Waste water and nitrogen from a wafer dryer pass through a small box that stands on the machine's deck. This part forms the box's floor and both long sides. The datum is the deck.

- Two end walls close it, with inner faces 181 mm apart. They are 120 mm wide outside. Each has a spigot 108 mm wide that reaches 2 mm into this part, beginning 12 mm above the deck.
- A top plate rests on the sides at a height of 90 mm, with a spigot 108 mm wide between them.
- A low cross wall, 108 mm long, is joined inside.
- All these neighbours are polypropylene.
- It carries 6.4 l/min of water and up to 150 l/min of warm nitrogen. Should the drain block, it may fill to the top: 0.09 m × 9,810 = 0.9 kPa.
- It must not leak onto the electrics nearby.
- Yearly need: 200.

A leak is most likely at a seam, so I make floor and sides from one sheet. Three separate strips would need two welds along the floor, where the water stands. Bent hot into a U, the sheet leaves seams only at the ends and along the top.

The material is 6 mm polypropylene, which stands the waste water and welds to the neighbours. Six millimetres is also the step between the end walls' 120 mm outline and their 108 mm spigots, so the joints come out flush.

The U is 120 mm wide and 90 mm high outside. Its bends have a radius of 6 mm inside and 12 mm outside. The end walls' spigots begin above these curves and need not follow them.

At 185 mm the sheet is 4 mm longer than the space between the end walls. It laps 2 mm over each spigot, which holds the sides at their right distance while the ends are welded.

CAD program (build123d, mm):

```python
"""Drain box. Floor and sides, bent hot from one sheet."""

from build123d import *

PLATE = 12
DADO = 2
BOX_W = 120
BOX_H = 90
BOX_Y = (395, 600)
BOX_WALL = 6
BOX_L = BOX_Y[1] - BOX_Y[0]


def outline(*points):
    """A closed outline; a third number is the radius of that corner."""
    with BuildSketch() as sketch:
        Polygon(*[p[:2] for p in points], align=None)
        for x, y, radius in (p for p in points if len(p) == 3):
            fillet(sketch.vertices().sort_by_distance((x, y, 0))[0], radius)
    return sketch.sketch


def folded(t, radius, *points):
    """The section of a sheet with square bends: the points run along one face, and the metal lies to their left."""
    path = [Vector(*p) for p in points]
    ways = [(b - a).normalized() for a, b in zip(path, path[1:])]
    lefts = [Vector(-way.Y, way.X) * t for way in ways]
    near, far = [points[0]], [tuple(path[0] + lefts[0])[:2]]
    for k, corner in enumerate(path[1:-1]):
        outer = ways[k].cross(ways[k + 1]).Z > 0
        near.append((corner.X, corner.Y, radius + t * outer))
        far.append((*tuple(corner + lefts[k] + lefts[k + 1])[:2], radius + t * (not outer)))
    return outline(*near, points[-1], tuple(path[-1] + lefts[-1])[:2], *far[::-1])


with BuildPart() as part:
    extrude(Plane.XZ * folded(BOX_WALL, BOX_WALL, (-BOX_W / 2, BOX_H), (-BOX_W / 2, 0), (BOX_W / 2, 0), (BOX_W / 2, BOX_H)), BOX_L / 2 - PLATE + DADO, both=True)

result = part.part
```
